Design one bearing hub for both ends of a switch's blade shaft, a 20 mm square glass-epoxy bar with 3 mm corner radii that swings 60°. Each hub is joined to a steel plate on the bar, and distances run along the bar from that plate's face. At the driven end the plate is a 4 mm crank, 41 mm across, which brings an estimated 60 N m when the blades stop, and the bearing is a 30.3 mm hole in a frame lying from 3.9 to 9.9 mm. At the other end the plate is a pointer with two 4 mm holes for plug welds, 15 mm from the bar's axis, and the bearing is a 36.5 mm hole in a sheet wall lying from 0.5 to 2.5 mm. Indoor use, 3,000 hubs a year.

The two bearings lie at different distances from their plates, so one hub gets two diameters. A 36 mm collar, 3.5 mm long, runs in the sheet wall and ends 0.4 mm short of the frame at the driven end. Beyond it a 30 mm journal reaches to 10 mm, right through the frame.

The hub is turned from S355 bar, which welds well to the plates, and the square is broached. At 20.2 mm with 3 mm corners the bore fits the bar closely and leaves 2 mm of wall at the journal's corners.

The length also protects the bar. The crank alone would press on 4 mm of glass-epoxy; with the hub welded to it, another 10 mm shares the 60 N m. A 0.5 mm chamfer leads the journal into its hole. On the crank there is room for a 2.5 mm fillet weld round the collar. At the pointer the sheet wall is only 0.5 mm away, so that hub is plug-welded through the pointer's two holes, with no bead round the collar. Zinc plating follows the welding.

CAD program (CadQuery, mm):

```python
"""Crossbar hub. One is welded to the crank and one to the pointer, each on a square mandrel. The small diameter runs in the frame, the large one in the sheet wall."""

import cadquery as cq

BAR = 20
BAR_R = 3
HUB = 30
HUB_LENGTH = 10
HUB_COLLAR = 36
HUB_STEP = 3.5
HUB_SQUARE = BAR + 0.2

collar = cq.Workplane("XY").circle(HUB_COLLAR / 2).extrude(HUB_STEP)
square = (
    cq.Workplane("XY")
    .rect(HUB_SQUARE, HUB_SQUARE)
    .extrude(HUB_LENGTH)
    .edges("|Z")
    .fillet(BAR_R)
)

hub = (
    cq.Workplane("XY")
    .circle(HUB / 2)
    .extrude(HUB_LENGTH)
    .faces(">Z")
    .edges()
    .chamfer(0.5)
    .union(collar)
    .cut(square)
)

result = hub
```
